- Wheel rim for a 1:18 toy car, the same for driven rear wheels and free front wheels. It should look like a bright alloy wheel.
- Datum: outer face of the tyre, depths measured inward.
- Tyre: soft rubber, 32 mm across and 11.2 mm wide. Its bore is 23.9 mm down to 1.25 mm deep, 22.52 mm down to 3.7 mm, then tapers to 21 mm at the inner edge. It is stretched on from the inner side.
- Axle: 2.5 mm steel, knurled, pushed in from the inner side until its end is 2.5 mm deep. The rim must grip it.
- The nearest bearing face is 9.3 mm deep.
- Torque from the axle: up to 34 mN m.
- 800,000 a year.

One rim for all four places means one mould. It is ABS, which takes chrome well; the bore is masked so that the axle's knurl bites into plastic.

The barrel follows the tyre. A lip of 23.8 mm fills the tyre's outer recess, and a 22.6 mm seat grips it by 0.08 mm and centres it. Behind the seat the barrel falls to 22.3 mm, which stretches the bead by up to 6%. The inner edge is bevelled.

The hub ends 9 mm deep, 0.3 mm clear of the bearing face. Its 2.48 mm hole is blind, so the axle does not show, and holds the axle over 6.5 mm. At the axle's surface the torque is 34 / 1.25 = 27 N, which the knurl takes.

Five forked spokes, 2 mm thick, lie 0.9 mm below the face, where the floor and walls do not scrape them.

The model, in FreeCAD:

```python
"""Rim."""

import math

import FreeCAD as App
import Part
from FreeCAD import Vector

DRAFT = 1.0  # degrees
AXLE = 2.5
TIGHT = 0.02
TYRE_W = 11.2
RIM_D = 22.6
TRACK_OUT = 44.5
SPOKES = 5
HUB_DEPTH = 9.0
TYRE_SEAT = 3.7
AXLE_END = 42.0


def boss(d, tip, root, draft):
    """A round boss of this size at its tip."""
    at = Vector(0, 0, tip)
    way = Vector(0, 0, root - tip)
    length = abs(root - tip)
    if draft:
        return Part.makeCone(d / 2, d / 2 + length * math.tan(math.radians(draft)), length, at, way)
    return Part.makeCylinder(d / 2, length, at, way)


def led_in(d, mouth, end):
    """A bore of this size at its end, with a lead-in at its mouth."""
    way = math.copysign(1, end - mouth)
    return boss(d, end, mouth - way * 0.1, 0).fuse(boss(d - 0.2, mouth + way * 0.4, mouth - way * 0.1, 45))


def polygon(points):
    """A flat face with these corners."""
    return Part.Face(Part.makePolygon(points + points[:1]))


r = RIM_D / 2

# barrel with its lip; z = 0 is the outer face
profile = [(r + 0.6, 0), (r - 0.6, 0), (r - 1.5, -1), (r - 1.3, -TYRE_W), (r - 0.4, -TYRE_W), (r - 0.15, 0.5 - TYRE_W), (r, -TYRE_SEAT), (r, -1.2), (r + 0.6, -1.2)]
barrel = polygon([Vector(x, 0, z) for x, z in profile]).revolve(Vector(0, 0, 0), Vector(0, 0, 1), 360)
hub = boss(5.2, -HUB_DEPTH, -0.6, DRAFT)

# five forked spokes
outline = [(1.5, -1.3), (5, -1.1), (r - 1, -3.2), (r - 0.8, -2), (6.2, 0), (r - 0.8, 2), (r - 1, 3.2), (5, 1.1), (1.5, 1.3)]
spoke = polygon([Vector(x, y, -0.9) for x, y in outline]).extrude(Vector(0, 0, -2))
spokes = [spoke.rotated(Vector(0, 0, 0), Vector(0, 0, 1), i * 360 / SPOKES) for i in range(SPOKES)]

cap = boss(3, 0, -0.7, 25)
rim = barrel.multiFuse([hub, cap] + spokes).removeSplitter()
rim = rim.cut(led_in(AXLE - TIGHT, -HUB_DEPTH, AXLE_END - TRACK_OUT + 0.3))

result = rim.removeSplitter()
Part.show(result)
```
